Close the rear of the motor cup on a ball launcher's turning head. The cap covers live 12 V terminals and must let out heat: the motor loses about 12 × 2 - 17 = 7 W.

Datum: the plane of the cup's open rim, on the motor's axis, with z pointing into the cup.
- Cup: 50 mm outside and 45.8 mm inside at the rim. Two bosses stand at (0, ±22) with 1.7 mm holes for 2.2 mm screws.
- Motor: its 13 mm rear boss reaches z = -3. Two terminals at (0, ±12) reach z = -2.
- Lead: an 8 mm grommet in the cup's wall at x = -25, centred at z = 1.5. The cap closes the rest of its seat.

The head is turned to any angle by hand, so the cap must stay centred and closed in every position. It carries no load but handling. Nothing limits the room behind it. Quantity: 3,000 a year.

The cap only covers and vents, so ABS is enough, moulded as a shallow cup 5 mm deep. Its 1.5 mm base leaves 0.5 mm behind the motor's boss and 1.5 mm behind the terminals.

At the seam it is 50 mm across, the same as the cup, so the joint runs flush. Four short lips reach 2.5 mm into the cup with 0.1 mm of play at the radius and centre the cap before the screws go in. They sit at 45° to the screws, clear of the bosses and the lead.

Six slots of 8 × 2.5 mm and a 5 mm centre hole let warm air out while the cap faces up or sideways. The slots are narrow enough to keep fingers off the terminals. With the head at zero the cap faces down, and then the vents fail: the cup's other end is closed, so warm air stays round the motor and the 7 W can leave only through the walls. Before the cap is made, the cup must get five curved slots, 12 mm long and 1.6 mm wide, through the shoulder at that end, 21.4 mm from the axis and 60° apart, with none on the lead's side, so that air can pass from end to end in every position. They can't be wider: from the outside of the collar round the motor, at 20.5 mm, to the inside of the cup's wall, at 22.4 mm, only 1.9 mm is free. The cup doesn't have these slots yet, and the model below shows only the cap. The motor's temperature at 2 A with the cap down is still to be measured.

The grommet's seat is a notch in the edge. The lead is laid in from the open end and the cap closes over it, so nothing has to be threaded through a hole. Two bosses with 2.4 mm holes carry the screws to the seam.

The model, in CadQuery:

```python
"""Motor cap. A shallow cup over the motor's rear boss and tags; z = 0 is the seam."""

from math import radians, tan
import cadquery as cq

WALL = 2.5
DRAFT = 1
RIB_DRAFT = 0.6
GROMMET_HOLE = 8
MOTOR_CUP_R = 25.4
MOTOR_CUP_Z = (-60, -12)
CAP_H, CAP_T, CAP_SCREWS = 5, 1.5, [(0, -22), (0, 22)]
CUP_OUTLET = (-25.05, 0, -58.5)  # the lead lies in a notch between cup and cap; this z and MOTOR_CUP_Z count from a plane 60 mm above the seam


def turned(profile):
    """A profile of (radius, z) revolved about z."""
    return cq.Workplane("XZ").polyline(profile).close().revolve(360, (0, 0, 0), (0, 1, 0))


def cone(d, z0, z1, angle=RIB_DRAFT):
    r = d / 2 - abs(z1 - z0) * tan(radians(angle))
    return turned([(0, z0), (d / 2, z0), (r, z1), (0, z1)])


def sectors(r0, r1, half_angle, z0, z1, angle=DRAFT):
    """Four ring sectors raised from z0 to z1, every side narrowing by the draft angle."""
    inset = (z1 - z0) * tan(radians(angle))
    ring = turned([(r0, z0), (r1, z0), (r1 - inset, z1), (r0 + inset, z1)])
    reach = r1 + 10
    side = reach * tan(radians(half_angle))
    wedge = (
        cq.Workplane("XY", origin=(0, 0, z0))
        .polyline([(0, 0), (reach, -side), (reach, side)])
        .close()
        .extrude(z1 - z0, taper=angle)
    )
    return [ring.intersect(wedge.rotate((0, 0, 0), (0, 0, 1), a)) for a in (45, 135, 225, 315)]


r, floor, (x, _, z) = MOTOR_CUP_R - WALL, CAP_T - CAP_H, CUP_OUTLET

cap = cone(2 * MOTOR_CUP_R - 0.8, 0, -CAP_H, DRAFT).faces("<Z").edges().fillet(1.5)
cap = cap.cut(cone(2 * r, 0, floor, DRAFT))

# lips that centre it
for lip in sectors(r - 1.5, r + 0.5, 10, floor, 0) + sectors(r - 1.4, r - 0.1, 9, 0, 2.5, 3):
    cap = cap.union(lip)

# screw bosses
for px, py in CAP_SCREWS:
    cap = cap.union(cone(5.5, floor, 0).translate((px, py, 0)))

bottom = cq.Workplane("XY", origin=(0, 0, -CAP_H))
cap = cap.cut(bottom.pushPoints(CAP_SCREWS).circle(2.4 / 2).extrude(CAP_H))
cap = cap.cut(
    cq.Workplane("YZ", origin=(x - 1, 0, z - MOTOR_CUP_Z[0]))
    .circle(GROMMET_HOLE / 2)
    .extrude(WALL + 2)
)
cap = cap.cut(bottom.circle(5 / 2).extrude(CAP_T))

# vents
vents = bottom.polarArray(14.5, 0, 360, 6).rect(8, 2.5).extrude(CAP_T).edges("|Z").fillet(1.2)
cap = cap.cut(vents)

result = cap
```
